Base of a high-vacuum chamber, 150 a year. Datum: axis, underside z 0; pump at -y, pillar at +x.

- Top, below z 130: gasket 143 to 170 across under a glass tube; baffle, four M3 on 130.
- Pump: ISO-K63 flange 95 × 12, axis z 56, four M8 on 110, clamp 92 square with corners reaching 8 behind its plate. A seizing rotor gives 260 N m.
- Opposite, z 56: 80 mm blank on a 40 port, four M4 on 66.
- Below: 10 mm shafts at x 0 and 42, seals 22 × 7, housings with 22 × 2 spigots, three M3 on 32; motor posts M4 at (21, ±25), (-32, 0); gauge M12 × 1 at (-12, 44), O-ring 15 × 2; gas M8 × 1 at (0, -42); deck, four M5 on 150.
- Pillar: M4 at y ±22, z 35.5, 88.5, 109, seats x 81.

So many ports in one vacuum wall favour a single solid piece without welds. It is 6061-T6, turned to 170 mm across and bored to 110, which makes the gasket face a lathe face; the ports are then milled. The bore leaves 8 mm beside the shutter's shaft, which reaches 47 mm from the axis.

The height of 115 mm leaves about 8 mm below and 11 above the pump's round pocket of 95.4. A square pocket of 92.6 cuts across it and holds the clamp's corners, so a seizing rotor cannot turn the clamp. The pump's seat is 59 mm from the axis, which leaves a wall of only 1.4 mm behind its O-ring groove above the port. The screws pull at the corners, where the metal is thick.

The floor is 15 mm: 9 for seal and housing spigot, 6 above them. All the fixing threads are blind, so none leaks. Only the gauge and gas threads go through.

The model, in FreeCAD:

```python
"""Collar."""

import math
import FreeCAD as App
import Part
from FreeCAD import Vector

UP = Vector(0, 0, 1)
DOWN = Vector(0, 0, -1)
REAR = Vector(1, 0, 0)
LEFT = Vector(0, 1, 0)
RIGHT = Vector(0, -1, 0)
BOTH = (1, -1)
PITCH = {3: 0.5, 4: 0.7, 5: 0.8, 8: 1.25}
SQUEEZED, GROOVE_WIDTH = 0.75, 1.45  # depth and width of an O-ring's groove, in cords
EDGE = 0.5  # the usual chamfer of turned pieces


def spot(x, y, z, way=UP):
    """A place whose z axis looks that way."""
    x_dir = LEFT if way.x else REAR
    return App.Placement(Vector(x, y, z), App.Rotation(x_dir, way.cross(x_dir), way, "ZXY"))


def polar(radius, angle):
    return radius * math.cos(math.radians(angle)), radius * math.sin(math.radians(angle))


def circle_of(d, count, z, start=0, way=UP):
    return [spot(*polar(d / 2, start + 360 * k / count), z, way) for k in range(count)]


def out(places, by):
    """The same places, shifted along their own z."""
    return [place * App.Placement(Vector(0, 0, by), App.Rotation()) for place in places]


def behind(places, wall):
    """The same places on the far side of a wall, looking the other way."""
    return [place * App.Placement(Vector(0, 0, -wall), App.Rotation(REAR, 180)) for place in places]


CASE_H = 175
FOOT_H = 10
DECK_Z = FOOT_H + CASE_H
DECK_PLATE_T = 1.5
COLLAR_D, COLLAR_BORE, COLLAR_H = 170, 110, 115
COLLAR_FLOOR = 15
COLLAR_Z = DECK_Z + DECK_PLATE_T
COLLAR = App.Placement(Vector(0, 0, COLLAR_Z), App.Rotation())
COLLAR_SCREWS = circle_of(150, 4, 0, 45, DOWN)
PORT_Z, PORT_SEAT, PORT_FLAT_H, PORT_BORE = 56, 59, 94, 70
ISO63_D, ISO63_T = 95, 12  # ISO-K63 flange
CLAW_GAP = 0.5  # between the milled flat and the clamp's plate
PORT_FLAT = PORT_SEAT + ISO63_T - CLAW_GAP
PUMP_PORT = spot(0, -PORT_SEAT, PORT_Z, RIGHT)
PUMP_POCKET, PUMP_RING = ISO63_D + 0.4, (78, 3.5)  # the O-ring by its bore and cord
PUMP_HOLES = circle_of(110, 4, 0, 45)  # M8, as for the wall claws of ISO-K63
PUMP_SCREWS = [PUMP_PORT * place for place in out(PUMP_HOLES, ISO63_T)]
PUMP_CLAMP_W = 92
CLAW_H = 8
CLAW_SEAT = out([PUMP_PORT], ISO63_T - CLAW_H)[0]
CLAW_POCKET, CLAW_POCKET_R = PUMP_CLAMP_W + 0.6, 3.2  # its walls key the clamp against turning
SPARE_PORT = spot(0, 75, PORT_Z, LEFT)
SPARE_BORE = 40
BLANK_D = 80
BLANK_RING, BLANK_SCREWS = (46, 2.5), circle_of(66, 4, 0, 45)
BLANK_POCKET = BLANK_D + 1
BAFFLE_SCREWS = circle_of(130, 4, 0, 45)
RISER_Y = -42
RISER_D = 8
GAS_PORT = spot(0, RISER_Y, 0, DOWN)
GAUGE_PORT = spot(-12, 44, 0, DOWN)
STUB_THREAD = 12
STUB_RING = (15, 2)
SHUTTER_X = 42
DRIVES = [App.Placement(Vector(0, 0, 0), App.Rotation(UP, -90)), App.Placement(Vector(SHUTTER_X, 0, 0), App.Rotation(UP, 90))]  # stage, shutter
SHAFT_D = 10
SEAL_D = 22
SEAL_DEPTH = 9
SEAL_MOUTH = 22.8
SHAFT_HOLE = SHAFT_D + 1
DRIVE_SCREWS = circle_of(32, 3, 0, 30, DOWN)
MOTOR_POSTS = [spot(x, y, 0, DOWN) for x, y in ((SHUTTER_X / 2, 25), (SHUTTER_X / 2, -25), (-32, 0))]
PILLAR_X = 91
PILLAR_T = 1.5
SPACER_SEAT = 81
SPACER_SEAT_D = 10
PILLAR_SCREWS = [spot(PILLAR_X + PILLAR_T, j * 22, z, REAR) for z in (275, 222, 295.5) for j in BOTH]  # near the side walls, which carry the open lid
COLLAR_THREADS = {
    "pump": (out(PUMP_SCREWS, -CLAW_H), 8, 15), "blank": ([SPARE_PORT * place for place in BLANK_SCREWS], 4, 8.5),
    "pillar": ([COLLAR.inverse() * place for place in out(PILLAR_SCREWS, SPACER_SEAT - PILLAR_X - PILLAR_T)], 4, 11),
    "baffle": (out(BAFFLE_SCREWS, COLLAR_H), 3, 9.5), "deck": (COLLAR_SCREWS, 5, 10),
    "drives": ([drive * place for drive in DRIVES for place in DRIVE_SCREWS], 3, 8), "motors": (MOTOR_POSTS, 4, 9),
}


def drill(places, d, depth):
    hole = Part.makeCylinder(d / 2, depth, Vector(0, 0, -depth))
    return [hole.transformed(place.toMatrix()) for place in places]


def tap(places, d, depth):
    """Blind threads, drilled three pitches deeper."""
    return drill(places, d, depth) + drill(places, d - PITCH[d], depth + 3 * PITCH[d])


def countersink(places, mouth, bore, angle=90):
    depth = (mouth - bore) / 2 / math.tan(math.radians(angle / 2))
    cone = Part.makeCone(bore / 2, mouth / 2, depth, Vector(0, 0, -depth))
    return [cone.transformed(place.toMatrix()) for place in places]


def ring_groove(place, ring):
    """The groove of a face seal, which squeezes its O-ring by a quarter when the faces meet."""
    bore, cord = ring
    depth = SQUEEZED * cord
    base = Vector(0, 0, -depth)
    groove = Part.makeCylinder(bore / 2 + GROOVE_WIDTH * cord, depth, base).cut(Part.makeCylinder(bore / 2, depth, base))
    return groove.transformed(place.toMatrix())


def through_wall(port, bore):
    """How deep a side port goes until it is open all round."""
    return math.ceil(abs(port.Base.y) - math.sqrt(COLLAR_BORE**2 - bore**2) / 2) + 1


def collar_blank():
    bore = Part.makeCylinder(COLLAR_BORE / 2, COLLAR_H - COLLAR_FLOOR, Vector(0, 0, COLLAR_FLOOR))
    bore = bore.makeFillet(2, [e for e in bore.Edges if abs(e.CenterOfMass.z - COLLAR_FLOOR) < 1e-3])
    blank = Part.makeCylinder(COLLAR_D / 2, COLLAR_H).cut(bore)
    rims = [e for e in blank.Edges if min(abs(e.CenterOfMass.z), abs(e.CenterOfMass.z - COLLAR_H)) < 1e-3]
    return blank.makeChamfer(EDGE, rims)


seats, seals = COLLAR_THREADS["pillar"][0], behind(DRIVES, 0)
cuts = [Part.makeBox(COLLAR_D, COLLAR_D / 2 - PORT_FLAT, PORT_FLAT_H, Vector(-COLLAR_D / 2, -COLLAR_D / 2, PORT_Z - PORT_FLAT_H / 2))]
for port, pocket, bore, ring in ((PUMP_PORT, PUMP_POCKET, PORT_BORE, PUMP_RING), (SPARE_PORT, BLANK_POCKET, SPARE_BORE, BLANK_RING)):  # the first takes an ISO-K63 flange
    cuts += drill(behind([port], 0), pocket, COLLAR_D / 2)
    cuts += drill([port], bore, through_wall(port, bore))
    cuts.append(ring_groove(port, ring))
claw = Part.makeBox(CLAW_POCKET, CLAW_POCKET, CLAW_H, Vector(-CLAW_POCKET / 2, -CLAW_POCKET / 2, 0))
claw = claw.makeFillet(CLAW_POCKET_R, [e for e in claw.Edges if abs(e.Length - CLAW_H) < 1e-3])
cuts.append(claw.transformed(CLAW_SEAT.toMatrix()))
cuts += drill(behind(seats, 0), SPACER_SEAT_D, COLLAR_D / 2 - SPACER_SEAT)
cuts += drill(seals, SEAL_D, SEAL_DEPTH)  # H8, for shaft seals to DIN 3760
cuts += countersink(seals, SEAL_MOUTH, SEAL_D, 60)
cuts += drill(seals, SHAFT_HOLE, COLLAR_FLOOR)
cuts += drill([GAUGE_PORT], STUB_THREAD, COLLAR_FLOOR)  # M12 x 1
cuts.append(ring_groove(GAUGE_PORT, STUB_RING))
cuts += drill([GAS_PORT], RISER_D, COLLAR_FLOOR)  # M8 x 1
for threads in COLLAR_THREADS.values():
    cuts += tap(*threads)

collar = collar_blank()
for piece in cuts:
    collar = collar.cut(piece)

result = collar.removeSplitter()
Part.show(result)
```
